- Arc gas from a three-pole indoor breaker (660 V, 35 kA at 400 V) rises into this hood over the line terminals. It must escape upward and sideways, but a 12 mm finger must not enter.
- Datum, mm: x from centre, y back from the breaker's face, z above its foot.
- Base: 225 wide, top z375, seam y67; M5 inserts at x±37.5, z308, behind hollow spigots Ø10.5, 5 high; tongues 2x5 at x±37.5.
- Main cover: ends at z301, surface y2.5; at x±37.5 it has recesses 23 wide to y12.5, from z290 up, and grooves 9.6x3.7. It must not carry the hood.
- M6 panel screws at x±37.5, z362 are driven with the hood on.
- Chutes open upward at z301, x0 and ±75.
- Loose 1.5 mm plates at z319.5 and z371 in each pole, front edges y67.1, must stay in.
- 6,000 a year; side-moving tool parts are allowed.

Gas has to leave while fingers stay out, so the width of the vents comes first. Each side has three slots 9 mm wide. Over each pole the top has two 6 mm slots and two vents 20 mm wide. A sunk 3 mm bar divides each wide vent into openings of 8.2 mm. All are narrower than a 12 mm finger.

The hood is compression-moulded BMC, a thermoset that does not melt in the hot gas. The vents lie across the draw, which takes three slides: one for the top and one for each side.

Band and screw bosses stay 0.5 mm clear of the main cover, so the screws pull the hood onto the base alone. Two tongues lap into the main cover's grooves; a plain butt joint would leave a straight gap between neighbouring arc chambers.

Ribs and the top wall end 0.1 mm in front of the loose plates and hold them in. Notches 20.5 mm wide and 25 mm deep leave the panel screws within reach.

The model, in CadQuery:

```python
"""Arc hood."""

from math import cos, degrees, radians, sin, tan
import cadquery as cq

HALF = 112.5
HEIGHT = 375
SEAM = 67
PITCH = 75
POLES = (-PITCH, 0, PITCH)
SIDES = (-1, 1)
DRAFT = 0.6  # on all moulded walls
SHUT_OFF = 3  # the draft of the grooves for the base's tongues
CORNER = 2  # radius of the case's inside corners
WALL = 5
SIDE_WALL = 6
THIN_WALL = 4
NOTCH_WALL = 4.5
PLAY = 0.2
HOOD_SEAM = 301
HEAD_BEVEL = [(HALF, 360), (108, HEIGHT)]
PARTITION = PITCH / 2
ARC_PARTITION, ARC_PILLAR = 8.4, 16.6  # the covers' walls and screw pillars between the arc chambers
LAP, LAP_T, SPIGOT_D, HOOD_LAP, LAP_PLAY = 5, 2, 10.5, (9, 3.5), 0.3  # tongues that lap the seams between the arc chambers
SET_BACK = 2.5  # y of the main cover's surface under the hood's band
BAND_Z, BAND_FRONT = (285, 348), -2.5
HOOD_NOTCH = (20.5, 25)
HOOD_RECESS, HOOD_BOSS_END = (15.5, 27), 12
HOOD_ROOM = 0.5  # under the hood's band and bosses, so that it seats on the base alone
SIDE_VENT_Y, SIDE_VENT, SIDE_VENT_FOOT = (11.5, 28, 44.5), 9, 305
TOP_VENTS = [(0, 14, 20, 14), (0, 39, 20, 26), (-16.5, 28, 6, 9), (16.5, 28, 6, 9)]  # x from the pole, y, width, length
FINGER_D, VENT_BAR = 12, (3, 1.5)  # the bar's width, and how far it is sunk
HOOD_SCREWS = [(s * PARTITION, 308) for s in SIDES]
END_SEAT = 8.5
M5_CLEAR = 5.5
LINE_SCREWS = (311, 328)
DECK_Z = (50, 238)
BAFFLE_Z = sum(LINE_SCREWS) / 2


def both_sides(half):
    """A whole outline from its right half."""
    return [*half, *[(-c[0], *c[1:]) for c in reversed(half)]]


def rect(x0, x1, y0, y1, r=0):
    return [(x0, y0, r), (x1, y0, r), (x1, y1, r), (x0, y1, r)]


def centred(x, y, w, h, r=0):
    return rect(x - w / 2, x + w / 2, y - h / 2, y + h / 2, r)


def profile(corners, plane, origin):
    """A closed outline from corners (x, y) or (x, y, radius)."""
    points = [cq.Vector(c[0], c[1]) for c in corners]
    bends = []  # start, middle and end of each corner's arc
    for i, corner in enumerate(corners):
        p, r = points[i], (*corner, 0)[2]
        a = (points[i - 1] - p).normalized()
        b = (points[(i + 1) % len(points)] - p).normalized()
        if r:
            half = a.getAngle(b) / 2
            reach = r / tan(half)
            bends.append((p + a * reach, p + (a + b).normalized() * (r / sin(half) - r), p + b * reach))
        else:
            bends.append((p,))
    outline = cq.Workplane(plane, origin=origin).moveTo(bends[-1][-1].x, bends[-1][-1].y)
    for start, *arc in bends:
        outline = outline.lineTo(start.x, start.y)
        if arc:
            outline = outline.threePointArc(*[(p.x, p.y) for p in arc])
    return outline.close()


def arched(x, y, w, h):
    """An upright slot whose ends are shallow arches."""
    r, slope = 0.8 * w, radians(30)
    apex = h / 2 + r * (1 / cos(slope) - 1)
    end = [(w / 2, apex - w / 2 * tan(slope), 1.5), (0, apex, r), (-w / 2, apex - w / 2 * tan(slope), 1.5)]
    return [(x + s * u, y + s * v, radius) for s in SIDES for u, v, radius in end]


def prism(corners, y0, y1, draft=DRAFT):
    """An outline in (x, z) at y0, drawn to y1 and narrowing by its draft."""
    return profile(corners, "XZ", (0, y0, 0)).extrude(y0 - y1, taper=draft)


def posts(places, d, y0, y1):
    """Round cored holes at (x, z), d across at y0 and narrowing to y1."""
    h = y0 - y1
    cone = cq.Solid.makeCone(d / 2, d / 2 - h * tan(radians(DRAFT)), h)
    return cq.Workplane("XZ", origin=(0, y0, 0)).pushPoints(places).eachpoint(lambda loc: cone.moved(loc), useLocalCoordinates=True)


def inside_corner(edge, body):
    """Whether two walls meet in a hollow at the edge."""
    middle = edge.positionAt(0.5)
    normals = [face.normalAt(middle) for face in edge.ancestors(body, "Face").Faces()]
    if degrees(normals[0].getAngle(normals[-1])) <= 10:
        return False
    return body.isInside(middle + (normals[0] - normals[-1]).normalized() * 0.1)


def seam_rib(s, play):
    return prism(rect(s * PARTITION - LAP_T / 2 - play, s * PARTITION + LAP_T / 2 + play, DECK_Z[1] - play, HEIGHT - HOOD_NOTCH[1] - 2 + play), SEAM, SEAM - LAP - play, SHUT_OFF)


def hood_tongue(x):
    """It laps the hood into the end of the main cover."""
    return rect(x - HOOD_LAP[0] / 2, x + HOOD_LAP[0] / 2, HOOD_SEAM - HOOD_LAP[1], HOOD_SEAM + 2)


HOOD_OUTLINE = both_sides([(HALF, BAND_Z[0] - 0.7), *HEAD_BEVEL])
HOOD_FRONT, BAND_BACK = SET_BACK - PLAY, SET_BACK - HOOD_ROOM


def hood_notch(x):
    return arched(x, HEIGHT, HOOD_NOTCH[0], 2 * HOOD_NOTCH[1])


def hood_boss(x, z):
    return prism(centred(x, z, HOOD_RECESS[0] + 6.5, HOOD_RECESS[1] + 6, 7), BAND_BACK, HOOD_BOSS_END)


def side_vent(s, y):
    corners = rect(y - SIDE_VENT / 2, y + SIDE_VENT / 2, SIDE_VENT_FOOT, HEIGHT + 6, 4)
    return profile(corners, "YZ", (s * HALF, 0, 0)).extrude(-s * (SIDE_WALL + 2), taper=DRAFT)


def top_vents():
    """A sunk bar in each wide vent keeps fingers out"""
    vents = []
    for pole, (x, y, w, length) in ((pole, vent) for pole in POLES for vent in TOP_VENTS):
        mouth = profile(centred(pole + x, y, w, length, 1), "XY", (0, 0, HEIGHT))
        if w < FINGER_D:
            vents.append(mouth.extrude(-(WALL + 2), taper=DRAFT))
        else:
            vents.append(mouth.extrude(-VENT_BAR[1], taper=DRAFT))
            for s in SIDES:
                half = rect(pole + s * VENT_BAR[0] / 2, pole + s * (w - 0.6) / 2, y - (length - 0.6) / 2, y + (length - 0.6) / 2, 1)
                vents.append(profile(half, "XY", (0, 0, HEIGHT - 1)).extrude(-(WALL + 1), taper=DRAFT))
    return vents


inside = both_sides([(HALF - SIDE_WALL, BAND_Z[0] - 5), (HALF - SIDE_WALL, HEIGHT - WALL - SIDE_WALL), (HALF - 2 * SIDE_WALL, HEIGHT - WALL)])

hood = (
    prism(HOOD_OUTLINE, SEAM, BAND_FRONT)
    .cut(prism(rect(-HALF - 1, HALF + 1, BAND_Z[1], HEIGHT + 1), BAND_FRONT, HOOD_FRONT))
    .cut(prism(inside, SEAM, HOOD_FRONT + THIN_WALL))
)
for x, z in HOOD_SCREWS:
    hood = (
        hood.union(prism(rect(x - ARC_PARTITION / 2, x + ARC_PARTITION / 2, z, HEIGHT - HOOD_NOTCH[1] - 1), HOOD_FRONT + 3, SEAM))
        .union(prism(rect(x - HOOD_NOTCH[0] / 2 - NOTCH_WALL, x + HOOD_NOTCH[0] / 2 + NOTCH_WALL, HEIGHT - HOOD_NOTCH[1] - NOTCH_WALL, HEIGHT - 2), HOOD_FRONT + 3, SEAM))
        .union(hood_boss(x, z))
        .union(prism(rect(x - ARC_PILLAR / 2, x + ARC_PILLAR / 2, HOOD_SEAM, z + ARC_PILLAR / 2), HOOD_BOSS_END, SEAM))
    )
for x in POLES:  # ribs that hold the arc baffles down
    hood = hood.union(prism(centred(x, BAFFLE_Z, NOTCH_WALL, 14), HOOD_FRONT + 3, SEAM))

# the corner above the band, on the hood's front, stays sharp
body = hood.solids().val()
hood = hood.edges().filter(lambda e: e.Center().y > HOOD_FRONT + 1 and inside_corner(e, body)).fillet(CORNER)

hood = hood.cut(prism(rect(-HALF - 2, HALF + 2, BAND_Z[0] - 5, HOOD_SEAM + 0.8), SEAM, BAND_BACK))  # the band laps over the main cover
for x, z in HOOD_SCREWS:
    hood = (
        hood.union(hood_boss(x, z))
        .union(prism(hood_tongue(x), HOOD_BOSS_END, SEAM))
        .cut(prism(arched(x, z, *HOOD_RECESS), BAND_FRONT, END_SEAT))
        .cut(prism(hood_notch(x), HOOD_FRONT, SEAM))
    )
for s in SIDES:
    hood = hood.cut(seam_rib(s, LAP_PLAY))
hood = hood.cut(posts(HOOD_SCREWS, SPIGOT_D + 2 * LAP_PLAY, SEAM, SEAM - LAP - LAP_PLAY))
hood = hood.cut(posts(HOOD_SCREWS, M5_CLEAR + 1.3, SEAM, END_SEAT))
for vent in [side_vent(s, y) for s in SIDES for y in SIDE_VENT_Y] + top_vents():
    hood = hood.cut(vent)

result = hood
```
